The main shaft of a lathe turret ends in a bearing in the gear case's rear wall, with a position encoder behind it. A cap is needed to keep the bearing's outer ring in its seat and to carry the encoder's tether. Distances run rearward from the wall.

- Bearing seat: 42 mm diameter, open at the wall. The shaft's axial force is taken elsewhere.
- Locknut, turning with the shaft: 32 mm outside, reaching 5.75 mm.
- Shaft: 20 mm diameter to 8 mm, then 12 mm diameter to 48 mm.
- Encoder hub: 12 mm bore, 38 mm long. It starts level with the cap's rear face and must sit wholly on the 12 mm shaft.
- Tether: two M4 screw holes, 28 mm either side of the axis, in line with threads in the wall. It carries only the encoder's drag.
- Room: 74 mm along the line of the screws, 46 mm across it.
- Dry space; 500 a year.

Only the encoder's drag loads this cap, so strength does not decide the material. It is milled from 6061-T6 aluminium as a flat plate with three holes.

The thickness sets where the encoder sits. Its hub must start between 8 mm, where the thicker shaft ends, and 48 - 38 = 10 mm. At 10 mm thick, the cap leaves 2 mm to the step, and the hub ends flush with the shaft.

The 36 mm centre hole gives the turning locknut 2 mm all round. It also leaves a 3 mm lip over the edge of the 42 mm seat, which keeps the outer ring in.

The outline is 70 x 44 mm with 12 mm corners. Across the screws it covers the seat by 1 mm on each side. Along them it leaves 4.75 mm outside each 4.5 mm hole. The same two screws hold tether and cap, so the wall needs no further threads.

CAD program (OpenSCAD, mm):

```openscad
// Bearing cap.

$fn = 96;

clear_m4 = 4.5;

cap_size = [70, 44, 10];
cap_corner = 12;
cap_bore = 36;
cap_screws = [[28, 0], [-28, 0]];

eps = 0.01;

module rounded_rectangle(size, r) {
    offset(r = r)
        square([size[0] - 2 * r, size[1] - 2 * r], center = true);
}

module bored(points, d, depth) {
    for (p = points)
        translate([p[0], p[1], -eps])
            cylinder(d = d, h = depth + 2 * eps);
}

difference() {
    linear_extrude(height = cap_size[2])
        difference() {
            rounded_rectangle(cap_size, cap_corner);
            circle(d = cap_bore);
        }
    bored(cap_screws, clear_m4, cap_size[2]);
}
```
